Design the piston of a hand-worked toy air pump. It closes the rear end of a barrel full of foam balls, yet lets air through to them. Datum: the barrel's rear end, x rearward.

- Barrel: PVC, 30 ± 0.2 mm bore, joined for life.
- Cylinder: 37 mm bore, greased; the piston is guided in it. Air must pass between piston and cylinder wall.
- Stop: a ring of 34.6 to 36.5 mm diameter meets the piston at x 0.
- Cup seal: 2 mm web with a 16.5 mm hole, and ten 3.5 mm holes on a 25 mm circle. It needs 2 mm of free travel from x 2.5, where the piston must cover the ten holes.
- Retainer: disc with its front face at x 6.5 and a 3 mm hole for a 2.6 × 8 mm screw through its 2 mm thickness.
- 28 mm balls must stay in the barrel.
- Loads: 120 N along the axis, 140 N sideways, 1.1 bar.
- 200,000 a year.

One ABS moulding does four jobs: plug, guide, valve seat and ball stop.

- Plug: a hollow spigot, 9.5 mm long and 29.7 mm across, is cemented into the barrel. Over about 880 mm² the 120 N makes 0.14 MPa.
- Guide: the flange is 35.2 mm across and 2.5 mm thick. Six lands reach 36.5 mm, 0.25 mm a side inside the cylinder, and air passes between them.
- Valve: the flange's flat rear face covers the cup's ten holes. The cup slides on a 16 mm hub that ends at x 5. A cross of 1.4 mm bars carries on to x 6.5 and holds the retainer off the hub. That leaves four ports 1.5 mm high, 56 mm² in all.
- Ball stop: a second cross spans the spigot.

A central boss with a 2.1 mm pilot hole takes 6 mm of the screw. The piston is moulded along its axis and parted at the flange's front, so no seam crosses the sealing face.

The part in CadQuery (millimetres):

```python
"""Piston. A hollow plug for the barrel, with a flange that the cup seal shuts on and a hub that it floats on."""

import cadquery as cq

WALL, RIB, DRAFT = 2, 1.2, 0.6
BOND = 0.15
PILOT_D = 2.1
BOSS_D = 5.2
BARREL_R = 16.5
CYLINDER_R = 20
TUBE_WALL = 1.5
BARREL_BORE, CYLINDER_BORE = BARREL_R - TUBE_WALL, CYLINDER_R - TUBE_WALL
RUNNING = 0.25
LANDS = 6
PISTON_R = 17.6
PISTON_SPIGOT = 9.5
PISTON_FLANGE = 2.5
HUB_R = 8
PORT = 1.5
CROSS = 1.4
CUP_FLOAT = 2
HUB_END = PISTON_FLANGE + WALL + CUP_FLOAT


def turned(*corners):
    """A section of corners (x, radius), revolved about the axis."""
    return cq.Workplane("XY").polyline(corners).close().revolve(360, (0, 0, 0), (1, 0, 0))


bore, hub_bore, mouth = BARREL_BORE - WALL, HUB_R - RIB, HUB_END - PORT
part = turned((-PISTON_SPIGOT, bore + 0.15), (0, bore), (0, hub_bore), (mouth, hub_bore + 0.06), (mouth, HUB_R),
              (PISTON_FLANGE, HUB_R), (PISTON_FLANGE, PISTON_R), (0, PISTON_R), (0, BARREL_BORE - BOND),
              (-PISTON_SPIGOT, BARREL_BORE - BOND - 0.1))
part = part.edges("%CIRCLE").filter(lambda e: abs(e.radius() - bore) < 1e-3).fillet(0.8)
part = part.faces(">X").edges(cq.selectors.RadiusNthSelector(-1)).fillet(0.2)

# greased lands run in the cylinder, and air comes in between them
lands = (
    cq.Workplane("YZ")
    .polarArray(PISTON_R, 90, 360, LANDS)
    .rect(2 * WALL, 6)
    .extrude(PISTON_FLANGE)
    .intersect(cq.Workplane("YZ").circle(CYLINDER_BORE - RUNNING).extrude(PISTON_FLANGE))
)
part = part.union(lands)

# a cross stops the balls in front; behind, it holds the retainer off the hub, which leaves four ports
for plane, span, length in (("ZY", 2 * bore + 1, PISTON_SPIGOT), ("YZ", 2 * (HUB_R - RUNNING), HUB_END)):
    cross = (
        cq.Workplane(plane)
        .rect(span, CROSS)
        .extrude(length, taper=DRAFT)
        .union(cq.Workplane(plane).rect(CROSS, span).extrude(length, taper=DRAFT))
    )
    part = part.union(cross)

boss = turned((-WALL, 0), (-WALL, BOSS_D / 2), (0, BOSS_D / 2 + 0.07), (HUB_END, BOSS_D / 2), (HUB_END, 0))
pilot = cq.Workplane("YZ", origin=(-0.5, 0, 0)).circle(PILOT_D / 2).extrude(HUB_END + 0.5)

result = part.union(boss).cut(pilot)
```
